Three flat motor coils stand still while magnets move past them; this part holds them by their ends and carries off about 6 W. The coils are 5.5 mm thick, 25 mm wide and 27 mm apart, with 0.25 mm of insulation on each face, and will be potted in place. Take the base's ledge as height zero and the stage's centreline as y = 0. The coils' mid-plane is at 8.25 mm and their outer ends are at y = -35.5. Moving magnets reach to y = -24, the moving carriage passes at 13.5 mm height, and moving rails with their fittings pass from y = -40 outward at 9 mm. The ledge has four M3 threads at y = -43.5, 22 mm apart. Six pairs of thin leads, from coils and temperature sensors, leave downward near y = -28.5, into a trough that opens the ledge out to y = -30.5. Peak thrust is 80 N; 300 a year.

Heat and tight gaps decide this part. Aluminium 6061 conducts well and mills easily, and anodising protects it.

A groove 6.2 mm high and 12 mm deep takes coil and insulation. It grips 10 mm of each end turn and leaves 2 mm for resin behind. The heat enters through both jaws: 6 W across 0.25 mm of insulation and about 1,000 mm² costs some 5 K.

A 6 mm groove has no play: 5.5 mm of coil and twice 0.25 mm of insulation fill all of it, and a coil wound slightly thick won't go in. So the groove has 0.2 mm more, taken from the lower jaw. The coils are potted lying against the upper jaw's insulation, which keeps their mid-plane at 8.25 mm. Resin fills the gap below them, and adds 1 to 2 K.

The upper jaw is only 1.5 mm thick, so its top is at 12.75 mm, 0.75 mm under the carriage. The lower jaw is 5.05 mm thick and stands on the ledge, where the heat goes. The mouth ends at y = -25.5, 1.5 mm short of the magnets.

Outside y = -39.5 the bar drops to a 4.5 mm flange, so that M3 heads on it stay below the moving rails. Six slots, 3.6 mm wide, let the leads out through the lower jaw.

CAD program (build123d, mm):

```python
"""Coil bar. Grips the coils' end turns and leads their heat into the base.

The part's height zero is the coils' mid-plane, 8.25 mm above the ledge; LEDGE_Z, YOKE_Z and COIL_Z count from the stage's mounting face.
"""

from itertools import product as grid
from build123d import *

UP = (0, 0, 1)
DOWN = (0, 0, -1)
BELOW = (Align.CENTER, Align.CENTER, Align.MAX)
CUT = Mode.SUBTRACT
PITCH = {2: 0.4, 2.5: 0.45, 3: 0.5, 4: 0.7, 5: 0.8, 6: 1}
CLEAR = {2: 2.4, 2.5: 2.9, 3: 3.4, 4: 4.5, 6: 6.6}
HEAD_ROOM = {2: 4.2, 3: 6, 4: 8, 6: 11}
SINK = {2.5: 4.8, 3: 6.7}


class Holes:
    """A pattern of like holes: their mouths, and the way these face."""
    def __init__(self, name, points, out, d, depth, tapped=False, through=False, counterbore=(), countersink=0, reamed=False):
        self.name, self.points, self.out, self.d, self.depth = name, points, out, d, depth
        self.tapped, self.through, self.reamed = tapped, through, reamed
        self.counterbore, self.countersink = counterbore, countersink

    def places(self, rise=0):
        return [Plane(Vector(p) + Vector(self.out) * rise, z_dir=self.out).location for p in self.points]

    def seats(self):
        return self.places(-self.counterbore[1] if self.counterbore else 0)


def pm(*sizes):
    return sorted({s * size for size in sizes for s in (-1, 1)})


def row(count, pitch):
    return [(i - (count - 1) / 2) * pitch for i in range(count)]


def at(*axes):
    return list(grid(*[a if isinstance(a, list) else [a] for a in axes]))


def screw_holes(name, points, out, m, depth, sunk=0, countersunk=False):
    return Holes(name, points, out, CLEAR[m], depth, False, True, (HEAD_ROOM[m], sunk) if sunk else (), SINK[m] if countersunk else 0)


LEDGE_Y = 25.5
LEDGE_Z = 17.5
POLE_PITCH = 20.25
MAGNET = (16, 35, 3.5)
AIR_GAP = 0.5
YOKE_T = 3.5
YOKE_Z = 15.5
COIL_EYE = (3, 26)
COIL_BUILD = 11
COIL_T = 5.5
COIL_XS = row(3, POLE_PITCH * 4 / 3)
SPINE_H = COIL_T + 2 * (AIR_GAP + MAGNET[2])
COIL_Z = YOKE_Z + YOKE_T + SPINE_H / 2
BAR_L = 86
BAR_BACK = -48
BAR_STEP = -39.5
BAR_GROOVE = -37.5
BAR_FLANGE = 4.5
BAR_JAW = 1.5
LINER_T = 0.25
GROOVE_PLAY = 0.2  # below the coils, filled with resin
BAR_FOOT, GROOVE_TOP = LEDGE_Z - COIL_Z, COIL_T / 2 + LINER_T
LEAD_Y = -28.5
LEAD_SLOT = 3.6
THERMISTOR_XS = [x - COIL_EYE[0] / 2 - COIL_BUILD for x in COIL_XS]  # each bead lies against the corner of its coil
BAR_SCREWS = screw_holes("bar screws", at(row(4, 22), -43.5, BAR_FOOT + BAR_FLANGE), UP, 3, BAR_FLANGE)


def span(u0, u1, v0, v1, r=0, mode=Mode.ADD):
    """A rectangle of the open sketch, given by its edges."""
    with Locations(((u0 + u1) / 2, (v0 + v1) / 2)):
        return RectangleRounded(abs(u1 - u0), abs(v1 - v0), r, mode=mode) if r else Rectangle(abs(u1 - u0), abs(v1 - v0), mode=mode)


def drill(*patterns):
    """Cuts hole patterns in the open part; a blind thread is drilled two pitches deeper."""
    for holes in patterns:
        with Locations(*holes.places()):
            Cylinder(holes.d / 2, holes.depth, align=BELOW, mode=CUT)
            if holes.tapped and not holes.through:
                Cylinder((holes.d - PITCH[holes.d]) / 2, holes.depth + 2 * PITCH[holes.d], align=BELOW, mode=CUT)
            if holes.counterbore:
                Cylinder(holes.counterbore[0] / 2, holes.counterbore[1], align=BELOW, mode=CUT)
            if holes.countersink:
                Cone(holes.d / 2, holes.countersink / 2, (holes.countersink - holes.d) / 2, align=BELOW, mode=CUT)


def lead_slots(width=LEAD_SLOT):
    with BuildSketch() as plan:
        for x in COIL_XS + THERMISTOR_XS:
            SlotCenterPoint((x, -LEDGE_Y), (x, LEAD_Y), width)
    return plan.sketch


slots = lead_slots()
with BuildPart() as bar:
    with BuildSketch(Plane.YZ):
        span(BAR_BACK, -LEDGE_Y, BAR_FOOT, BAR_FOOT + BAR_FLANGE)
        span(BAR_STEP, -LEDGE_Y, BAR_FOOT, GROOVE_TOP + BAR_JAW)
        span(BAR_GROOVE, -LEDGE_Y, -GROOVE_TOP - GROOVE_PLAY, GROOVE_TOP, mode=CUT)
    extrude(amount=BAR_L / 2, both=True)
    extrude(slots, -BAR_FOOT, DOWN, mode=CUT)
    drill(BAR_SCREWS)

result = bar.part
```
